Between a drone's hopper and the filling chute on top of it there is a joint that must keep rain out and fine granules in.
- Both faces are plastic, cut by hand tools and not quite flat. Their openings are the same: 222 x 122 mm, with corners cut off by 32 mm.
- Screws at the side hold the chute so that the faces stay 2 mm apart. They do not pull the joint together.
- A sleeve surrounds the joint, 233 x 133 mm inside, with its corners cut off by 35.5 mm.
- Nothing may stand into the opening, where granules would catch.
- The chute comes off now and then for cleaning.
- 120 a year.

The screws don't press the joint, so the seal has to push back by itself over a fixed 2 mm gap. Soft foam does that with little force and follows uneven cut edges. At 3 mm thick it is squeezed by a third. It must be closed-cell foam: open-cell foam squeezed so little soaks up rain and lets it through.

The outline fills the sleeve, 233 x 133 mm, so the gasket centres itself when it is dropped in and needs no glue. The opening matches the 222 x 122 mm of chute and hopper, cut corners included, so no edge stands in the flow. That leaves a ring about 5.4 mm wide.

It is laser-cut from sheet: the shape is flat, and a ring this narrow in soft foam is hard to cut cleanly with a knife.

CAD program (OpenSCAD, mm):

```openscad
// Chute gasket.

$fn = 96;

CHUTE_FOOT = 375;
CHUTE_TOP = 668;
CHUTE_DRAFT = 3;
CHUTE_PLAN = [
    [131, 37], [87, 81], [-87, 81], [-131, 37],
    [-131, -37], [-87, -81], [87, -81], [131, -37]
];
CHUTE_R = 24;
SEAL_T = 3;
ROTO_PLAY = 0.8;
THROAT_INSET = 20;
THROAT_R = 8;

// How far chute and neck lie inside the chute's rim at a height; they are narrowest where they meet.
function waist(z) = (CHUTE_TOP - CHUTE_FOOT - abs(z - CHUTE_FOOT)) * tan(CHUTE_DRAFT);

// The chute's plan with every side moved outward and its corners rounded to r.
module grown(by, r) {
    offset(r = r)
        offset(delta = by - r)
            polygon(CHUTE_PLAN);
}

module chute_level(z, by = 0) {
    growth = by - waist(z);
    grown(growth, CHUTE_R + growth);
}

module throat() {
    grown(-THROAT_INSET, THROAT_R);
}

module gasket() {
    linear_extrude(height = SEAL_T)
        difference() {
            chute_level(CHUTE_FOOT, ROTO_PLAY);
            throat();
        }
}

gasket();
```
